- Guards the open mouth of a steel dust canister that hangs under a drill feed.
- Datum: the canister's axis, at its front edge. The shell is 274 mm outside with a 3 mm wall.
- Rounded stones of 100 mm and more must stay out.
- Air must pass freely to the outlet pipe behind, which has a 108 mm bore.
- Someone may push on the middle of the guard with 250 N.
- Flying chips, water and mud; hands touch it when it is cleaned.
- 40 a year.

One flat piece replaces a ring and loose bars: laser-cut from 6 mm S355, it needs no joints of its own.

Two bars each way, 10 mm wide and 46 mm off the middle, leave a central opening of 82 × 82 mm, which stops a 100 mm stone. About 41,600 mm² stay open, 4.5 times the outlet pipe's area, so the guard costs hardly any suction.

A bar spans 237 mm. If it took the whole push alone and was only propped at its ends, it would see 250 × 237 / 4 / (10 × 6² / 6) = 247 MPa. That is below yield, and the crossing bars help.

The outer ring has the shell's diameter and is 10 mm wide. It covers the 3 mm wall and is welded round the edge. Tumbling before painting takes the sharpness off for the hands that clean it.

CAD program (CadQuery, mm):

```python
"""Canister grid."""

import cadquery as cq

SIDES = (1, -1)
CANISTER_R = 137
GRID_T = 6
GRID_BAR = 46

result = (
    cq.Workplane("XY")
    .circle(CANISTER_R)
    .circle(CANISTER_R - 10)
    .extrude(GRID_T)
    .pushPoints([(s * GRID_BAR, 0) for s in SIDES])
    .rect(10, 2 * 124)
    .extrude(GRID_T)
    .pushPoints([(0, s * GRID_BAR) for s in SIDES])
    .rect(2 * 124, 10)
    .extrude(GRID_T)
)
```
